Transfer pinion for a small digit counter in a pipette, two per instrument, 100,000 a year. Once a turn of the lower ring it must move the upper ring by two teeth; otherwise the lower ring's rim must hold it still.

Datum: the top of that rim. The rings' axis is 11.5 mm from the pinion's.
- Lower ring: smooth rim, radius 8.7, below 0. One notch, 1.5 deep, has a carry tooth on each side, reaching from -1.5 to +1.3.
- Upper ring: 20 teeth, module 0.8, 20° pressure angle, no profile shift, from +1.5 to +2.8. Above them is a smooth drum of radius 8.7.
- Pin: 1.5 mm, fixed.
- The first pinion stands on a 3.9 mm boss at -3.5. The second stands on the first and does the same job 6 mm higher.

Loads are friction only. The instrument may be held at any angle, and is steamed at 121 °C.

The first pinion has to serve as the second one's seat, so its 3.8 mm hub is exactly 6 mm high. That keeps its short teeth clear of the lower rim; held upside down, it meets the upper ring's drum after 0.3 mm.

It has eight teeth of module 0.8. Standard centres with 20 teeth would be 11.2 mm; a profile shift of 0.4 opens them to 11.5 and also strengthens the small teeth.

Four alternate teeth reach down to -1.1, beside the smooth rim. Two of them straddle it and block rotation until the notch arrives. The other four start at +0.4, clear of the rim, and all eight run up to +2.5. There they engage the upper ring over 1 mm and stay 0.3 mm below its drum.

PVDF slides well against plastic and steel and withstands steam. All teeth lie in one mould half, so no parting step crosses a flank. The gate sits in a shallow pocket on top, where its stub cannot lift the next hub. The 1.65 mm bore is countersunk to lead in the pin.

CAD program (FreeCAD, mm):

```python
"""Pinion. With its hub it is as high as a ring: the first stands on the boss, the second on the first.
Heights count from the hub's foot; the brief's datum, the top of the lower ring's rim, is at z = 3.5"""

from math import acos, cos, degrees, pi, radians, sin, tan
import FreeCAD as App
import Part
from FreeCAD import Vector

MODULE = 0.8
BACKLASH = 0.1
PINION_GEAR = (8, 0.4, 2.5, 4.1)
RING_H = 6
LAYER = 1.3
RIM_BLOCK, RIM_GAP, PINION_TOP = 1.1, 0.4, 1  # a pinion's long teeth lie along the rim, its short ones clear it; its top, above the next ring's foot
PIN_D = 1.5
PIN_HUB = 3.8
PINION_GATE = 1.85

ORIGIN, UP = Vector(0, 0, 0), Vector(0, 0, 1)


def polar(r, angle):
    return Vector(r * cos(radians(angle)), r * sin(radians(angle)), 0)


def gear(size, z, height, angles):
    """A hub with involute teeth at the given angles."""
    teeth, shift, root, tip = size
    alpha = radians(20)
    base = MODULE * teeth / 2 * cos(alpha)
    half = (pi / 2 + 2 * shift * tan(alpha) - BACKLASH / MODULE) / teeth + tan(alpha) - alpha
    flank = [polar(base / cos(a), degrees(half - tan(a) + a)) for a in (acos(base / (base + (tip + 0.05 - base) * k / 3)) for k in range(4))]
    foot = polar(root - 0.2, degrees(half))
    back = [Vector(p.x, -p.y, 0) for p in flank[::-1]]
    back_foot = Vector(foot.x, -foot.y, 0)

    curves = []
    for points in (flank, back):
        curve = Part.BSplineCurve()
        curve.interpolate(points)
        curves.append(curve.toShape())
    profile = Part.Wire([
        Part.makeLine(foot, flank[0]),
        curves[0],
        Part.makeLine(flank[-1], back[0]),
        curves[1],
        Part.makeLine(back[-1], back_foot),
        Part.makeLine(back_foot, foot),
    ])
    # the cylinders are turned to keep their seams off the tooth tips and out of the gaps
    limit = Part.makeCylinder(tip, height).rotated(ORIGIN, UP, 180)
    tooth = Part.Face(profile).extrude(Vector(0, 0, height)).common(limit)
    core = Part.makeCylinder(root, height).rotated(ORIGIN, UP, 45)
    body = core.multiFuse([tooth.rotated(ORIGIN, UP, angle) for angle in angles])
    return body.translated(Vector(0, 0, z))


rim = RING_H - PINION_TOP - 0.2 - LAYER
pinion = Part.makeCylinder(PIN_HUB / 2, RING_H).multiFuse([
    gear(PINION_GEAR, rim - RIM_BLOCK, RIM_BLOCK + RIM_GAP, range(45, 360, 90)),
    gear(PINION_GEAR, rim + RIM_GAP, RING_H - rim - RIM_GAP, range(0, 360, 45)),
]).removeSplitter()

# countersunk hole for the pin
sink = PIN_D / 2 + 0.3
sink_depth = sink / tan(radians(82 / 2))
pinion = pinion.cut(Part.makeCylinder(PIN_D / 2 + 0.075, RING_H))
pinion = pinion.cut(Part.makeCone(0, sink, sink_depth, Vector(0, 0, RING_H - sink_depth)))
pinion = pinion.cut(Part.makeCylinder(1.2 / 2, 0.3, Vector(PINION_GATE, 0, RING_H - 0.3)))  # pocket for the gate

result = pinion
Part.show(result)
```
